Inside a robot's hull, a main circuit board of 168 × 128 mm has to sit above the drive motors, and this part carries it on four M4 posts. From the board's centre, the posts stand at x −26, y ±30 and x 70, y ±18 mm; the board's eight M3 holes are at x −79, 0 and 79 with y ±59, and at x ±67 on the centre line. Plugs are pushed in from above with up to 50 N, as far out as x −77, cables rising past the long sides need tying, and the part must pass an opening of 178 × 172 mm; 20 a year.

All the features lie in one plane, so this is a flat laser-cut plate of 5052 aluminium, with no bends and no tool to pay for at 20 a year. At 172 × 130 mm it lies under the whole board and still passes the opening.

The hard case is a plug pushed in at x −77, which is 51 mm beyond the nearest posts. 50 N × 51 mm on a plate 2 mm thick, less the two post holes, gives about 32 MPa and some 1 mm of sag. So 2 mm is enough without a folded edge.

Eight 4.2 mm holes take pressed-in M3 standoffs, so the board can be screwed down from above with no nuts to hold underneath. Their holes are drilled after cutting, as the press fit needs a truer hole than the laser leaves. The six holes at y ±59 set the plate's width: their centres lie 6 mm from the long edges, which is what such a standoff needs. A plate only as wide as the board, 128 mm, would leave 5 mm: the edge would bulge as the standoff is pressed in, and grip it less.

Four slots of 8 × 3 mm near the long edges take cable ties. The corners have a 4 mm radius.

The model, in CadQuery:

```python
"""Tray. Carries the main board"""

import cadquery as cq

CLEAR = {2.5: 2.9, 3: 3.4, 4: 4.5, 5: 5.5, 6: 6.6}  # ISO 273, medium
TRAY = (172, 130)  # leaves 6 from the outer standoffs' centres to the long edges
TRAY_T = 2
TRAY_POSTS = [(-26, -30), (-26, 30), (70, -18), (70, 18)]
TRAY_TIES = [(x, s * 58) for x in (-68, -44) for s in (-1, 1)]
MAIN_BOARD_HOLES = [(x, y) for x in (-79, 0, 79) for y in (-59, 59)] + [(-67, 0), (67, 0)]


def plate(length, width, r):
    """A plate of the tray's thickness, standing on z = 0, with its corners rounded."""
    return (
        cq.Workplane("XY")
        .box(length, width, TRAY_T, centered=(True, True, False))
        .edges("|Z")
        .fillet(r)
    )


part = (
    plate(*TRAY, 4)
    .faces(">Z")
    .workplane(origin=(0, 0, TRAY_T))
    .pushPoints(TRAY_POSTS)
    .hole(CLEAR[4])
    .faces(">Z")
    .workplane(origin=(0, 0, TRAY_T))
    .pushPoints(MAIN_BOARD_HOLES)
    .hole(4.2)
)
for x, y in TRAY_TIES:
    part = part.cut(plate(8, 3, 1).translate((x, y, 0)))

result = part
```
